Hang a video unit under a quadcopter's lid so that it can't rattle and comes out without tools. Datum: middle of the unit, z = 0 at the lid's underside, +y to the rear.

The unit is 37.8 wide, 44 long and 14.4 mm high, weighs 37 g, runs warm, and lies against the lid. The lid is 2 mm thick and has four notches, 2.5 mm wide, open to its sides. They are centred at y = ±24.65 and run in to x = ±13.

Leave both long sides free for plugs at mid-length. At the rear, two antenna plugs stick out at x = ±4.5, down to z = −7.8. Below, screw ends with 6.4 mm nuts stand up to z = −16, at x = ±15.25. Between the rear nuts, the flight controller's socket and its plug stand up to z = −16.5, within x = ±5, and reach back to y = 24.2. The camera's mount begins at y = −26.1. Inside the mount, within x = ±10.6, the camera swings back to y = −23.9 when it is tilted.

I'd like at least 15 N of pull against the lid. We build 400 a year.

A stretched sling needs no screws, so the cradle is one TPU moulding that pulls the unit up against the lid.

Four necks, 2.2 mm thick, button into the notches, with tabs 5.2 mm long on top of the lid. The cradle is moulded 0.6 mm shallower than the unit and stretches by that much when fitted. I estimate a pull of about 20 N, to be tested.

Two bands, 1.6 mm thick, run under the unit between x = 6 and 10.5 on each side, inside the nuts. The end walls are only diagonals and a cross bar, whose top at z = −10 passes under the antenna plugs. Small wings round the unit's corners stop it shifting sideways and leave its long sides open.

The front necks end at y = −25.8, just short of the camera's mount. The front wall, once fitted, stays about 0.4 mm clear of the tilted camera. Side cores in the mould form the gaps under the tabs.

The model, in build123d:

```python
"""Video cradle. A stretchy sling that hangs from four notches and pulls the video unit up against the top plate, with about 20 N. It is drawn as moulded, shorter
than it sits. About the unit's middle."""

from math import radians, sin, tan
from build123d import *

PLATE_T = 2
DRAFT, PLAY = 0.6, 0.2
HOOK_X, HOOK_W, HOOK_T, HOOK_YS, TAB_L, TAB_H = 15.4, 3.4, 2.2, (-29.3, 20), 5.2, 1.5
BAND_T, BAND_IN, BAND_OUT, BAND_STRETCH = 1.6, 6, 10.5, 0.6  # the cradle's two bands pass inside the nuts below the unit
BAR_HALF, BAR_TOP, BAR_ARCH, KNEE = 7.5, -10, (0.7, 0.4), -8  # the cross bar and diagonals of its end walls
WING_LOW, WING_H, WING_L, WING_FRONT = -6, 4, 3, 0.6  # so far along the unit's sides, at the rear and the front
UNIT_W, UNIT_L, UNIT_H, UNIT_Y = 37.8, 44, 14.4, sum(HOOK_YS) / 2
SLOPE = tan(radians(DRAFT))


def both_sides(half):
    """A closed list of corners (x, y, radius) from those of its +x half."""
    return half + [(-x, y, r) for x, y, r in half[::-1] if x]


def outline(points):
    """A face inside straight edges, each corner (x, y, radius) rounded."""
    spots, ends = [Vector(x, y) for x, y, _ in points], []
    for k, (p, (_, _, r)) in enumerate(zip(spots, points)):
        a, b = (spots[k - 1] - p).normalized(), (spots[(k + 1) % len(spots)] - p).normalized()
        half = radians(a.get_angle(b)) / 2
        ends.append((p + a * (r / tan(half)), p + (a + b).normalized() * (r / sin(half) - r), p + b * (r / tan(half))) if r else (p, p, p))
    edges = []
    for (a, m, b), (c, _, _) in zip(ends, ends[1:] + ends[:1]):
        edges += [Edge.make_three_point_arc(a, m, b)] if a != b else []
        edges.append(Edge.make_line(b, c))
    face = Face(Wire(edges))
    return face if face.normal_at().Z > 0 else -face


hook, end, side = HOOK_YS[1] - UNIT_Y, UNIT_L / 2 - PLAY, UNIT_W / 2 - 0.1
floor = BAND_STRETCH - UNIT_H
low, x0, x1, back = floor - BAND_T, HOOK_X - HOOK_W / 2, HOOK_X + HOOK_W / 2, hook + HOOK_T / 2

def drafted(size, z):
    return size - SLOPE * abs(z - WING_LOW)
with BuildPart() as wall:  # the rear one: two diagonals and a cross bar, under the antenna plugs and over the flight controller's socket
    with BuildSketch(Plane.YZ):
        add(outline([(end + SLOPE * (low - floor), low, 0), (drafted(end + BAND_T, low), low, 0), (end + BAND_T, WING_LOW, 0), (drafted(end + BAND_T, 0), -0.4, 0), (end - SLOPE * floor, -0.4, 0)]))
    extrude(amount=x1 + 1, both=True)
    with BuildSketch(Plane.YZ.offset(x0)):  # a rib runs up into each neck
        add(outline([(end + 1, WING_LOW - 1, 0), (back + SLOPE * -WING_LOW, WING_LOW, 0), (back, -0.4, 0), (end + 1, -0.4, 0)]))
    rib = extrude(amount=HOOK_W + 1)
    mirror(rib, Plane.YZ)
    with BuildSketch(Plane.XZ.offset(-back - 1)):
        add(outline(both_sides([(BAR_HALF, BAR_TOP, 1.5), (x0 - 1.2, -0.3, 0), (x1, -0.3, 0), (x1 + 0.1, WING_LOW, 0), (x1, KNEE, 0), (BAND_OUT, low, 0), (BAND_IN, low, 0),
                                (BAND_IN - BAR_ARCH[0], floor + BAR_ARCH[1], 0)])))
    extrude(amount=back + 2 - end, mode=Mode.INTERSECT)
    with BuildSketch(Plane.XY.offset(-0.4)):
        with Locations((HOOK_X, hook), (-HOOK_X, hook)):
            Rectangle(HOOK_W, HOOK_T)
    extrude(amount=PLATE_T + 0.4)
    with BuildSketch(Plane.YZ.offset(x0)):
        add(outline([(hook - TAB_L / 2, PLATE_T, 0), (hook + TAB_L / 2, PLATE_T, 0), (hook + TAB_L / 2, PLATE_T + TAB_H, 1.1), (hook - TAB_L / 2, PLATE_T + TAB_H, 1.1)]))
    tab = extrude(amount=HOOK_W)
    mirror(tab, Plane.YZ)
    with BuildSketch(Plane.XY.offset(WING_LOW)):  # a wing round each corner of the unit
        add(outline([(x1 - 1, end + 0.2, 0), (side, end + 0.2, 2.5), (side, end - WING_L, 0), (side + BAND_T, end - WING_L, 0), (side + BAND_T, end + BAND_T - 0.1, 2.8), (x1 - 1, end + BAND_T - 0.1, 0)]))
    wing = extrude(amount=WING_H, taper=DRAFT)
    mirror(wing, Plane.YZ)
with BuildPart() as cradle:
    with BuildSketch(Plane.XY.offset(low)):
        with GridLocations(BAND_IN + BAND_OUT, 0, 2, 1):
            Rectangle(BAND_OUT - BAND_IN, 2 * end + BAND_T)
    extrude(amount=BAND_T)
    with PolarLocations(0, 2):
        add(wall.part)
    with BuildSketch(Plane.XY.offset(WING_LOW)):
        with Locations((0, WING_FRONT + WING_L / 2 - end)):
            Rectangle(2 * UNIT_W, WING_L)
    extrude(amount=WING_H, taper=-DRAFT, mode=Mode.SUBTRACT)

result = cradle.part
```
